We need a boss that holds a hinge pin in the side of a grapple jaw. It is welded on the outside of a 15.88 mm tine.

Datum is the pin's axis on the tine's outer face. The pin is 44.92 mm and ends 24 mm out. Its 11 mm cross hole is 12 mm from that end. An M10 x 65 cap screw with a 16 mm head and a 2.2 mm washer locks it, driven from 46° outward of upright. The tine's edge is 47 mm from the axis above and 50 mm or more outward; inboard the tine runs on level. Seen from outside, outward is to the right.

The pin presses inboard on tine and boss with some 97 kN. Logs scrape along this side, so nothing may catch and the screw head needs protection. The bore is finished after welding. 800 a year of this hand.

Ears, a notch and a tapering tail would take a lot of milling, so at 800 a year I have it investment cast in steel. Only the bore and the screw's holes are machined, after welding.

The body has a 38 mm radius and is 24 mm high, flush with the pin all round. Below its 1 mm lead-in the bore's wall is 23 mm high. With the tine it gives 38.9 mm of bearing length: 97,000/(45 × 38.9) = 55 MPa.

The screw sits in a 25 mm wide notch between two ears, which shield all but the last 3 mm of its head. It passes freely through the near wall and the pin and threads into the far wall, with about 12 mm of engagement. The pin's load therefore doesn't work on its preload.

A tail runs level along the tine to 66 mm from the axis and thins from 24 to 8 mm. Logs ride up it, and it lengthens the weld. It begins to thin 24 mm from the axis, clear of the bore and its lead-in. With a gentler slope from 16 mm, inside the bore, the pin's end would stand 2.1 mm proud of it and could catch a log.

The model, in CadQuery:

```python
"""Pivot retainer."""

import math
import cadquery as cq

BORE = 45  # H7
PIN_END = 12  # from the end of a pin to its cross screw
LEAD_IN = 1
RETAINER_R, RETAINER_H, RETAINER_TAIL, RETAINER_TAIL_R, RETAINER_TAIL_H = 38, 24, 52, 14, 8
RETAINER_SLOPE_AT = 24  # where the tail begins to thin out, clear of the bore and its lead-in
COLLAR_EAR = 26
NOTCH_W, NOTCH_FLOOR, NOTCH_R = 25, 28.5, 3
EAR_R = 4
SCREW_D = 10
SCREW_L = 65
SCREW_HOLE = 11
PIVOT_SCREW_LEAN = 46


def polar(r, angle, center=(0, 0)):
    return (center[0] + r * math.cos(math.radians(angle)), center[1] + r * math.sin(math.radians(angle)))


def drop(turn):
    """The drop-shaped body: a belt drawn round the boss and the end of its tail."""
    end = polar(RETAINER_TAIL, turn)
    lean = math.degrees(math.acos((RETAINER_R - RETAINER_TAIL_R) / RETAINER_TAIL))
    return (
        cq.Workplane("XY")
        .moveTo(*polar(RETAINER_R, turn + lean))
        .threePointArc(polar(RETAINER_R, turn + 180), polar(RETAINER_R, turn - lean))
        .lineTo(*polar(RETAINER_TAIL_R, turn - lean, end))
        .threePointArc(polar(RETAINER_TAIL_R, turn, end), polar(RETAINER_TAIL_R, turn + lean, end))
        .close()
        .extrude(RETAINER_H)
    )


def screw_ears(r):
    """The two ears and the notch between them, at the +x end of a boss of radius r."""
    return (
        cq.Workplane("XY")
        .moveTo(0, -COLLAR_EAR)
        .lineTo(r - EAR_R, -COLLAR_EAR)
        .tangentArcPoint((r, -COLLAR_EAR + EAR_R), relative=False)
        .lineTo(r, -NOTCH_W / 2)
        .lineTo(NOTCH_FLOOR + NOTCH_R, -NOTCH_W / 2)
        .tangentArcPoint((NOTCH_FLOOR, -NOTCH_W / 2 + NOTCH_R), relative=False)
        .lineTo(NOTCH_FLOOR, NOTCH_W / 2 - NOTCH_R)
        .tangentArcPoint((NOTCH_FLOOR + NOTCH_R, NOTCH_W / 2), relative=False)
        .lineTo(r, NOTCH_W / 2)
        .lineTo(r, COLLAR_EAR - EAR_R)
        .tangentArcPoint((r - EAR_R, COLLAR_EAR), relative=False)
        .lineTo(0, COLLAR_EAR)
        .close()
        .extrude(RETAINER_H)
    )


def retainer_blank():
    """The screw comes from +x; the tail lies level along the tine."""
    turn, tail = 90 + PIVOT_SCREW_LEAN, RETAINER_TAIL + RETAINER_TAIL_R
    notch = (
        cq.Workplane("XY")
        .center(NOTCH_FLOOR + RETAINER_R / 2, 0)
        .rect(RETAINER_R, NOTCH_W)
        .extrude(RETAINER_H)
    )
    slope = (  # the tail thins out
        cq.Workplane("XZ")
        .polyline([(RETAINER_SLOPE_AT, RETAINER_H), (tail, RETAINER_TAIL_H), (tail, RETAINER_H)])
        .close()
        .extrude(RETAINER_R, both=True)
        .rotate((0, 0, 0), (0, 0, 1), turn)
    )
    return drop(turn).cut(notch).union(screw_ears(RETAINER_R)).cut(slope)


SCREW_REACH = SCREW_L + 2 * SCREW_D  # of drill and tap, which go right through
height = RETAINER_H - PIN_END

mouth = cq.Workplane("YZ", origin=(NOTCH_FLOOR, 0, height))
clearance = mouth.circle(SCREW_HOLE / 2).extrude(-NOTCH_FLOOR)
thread = mouth.circle(SCREW_D / 2).extrude(-SCREW_REACH)

result = (
    retainer_blank()
    .faces(">Z")
    .workplane(origin=(0, 0, 0))
    .cskHole(BORE, BORE + 2 * LEAD_IN, 90)
    .cut(clearance)
    .cut(thread)
)
```
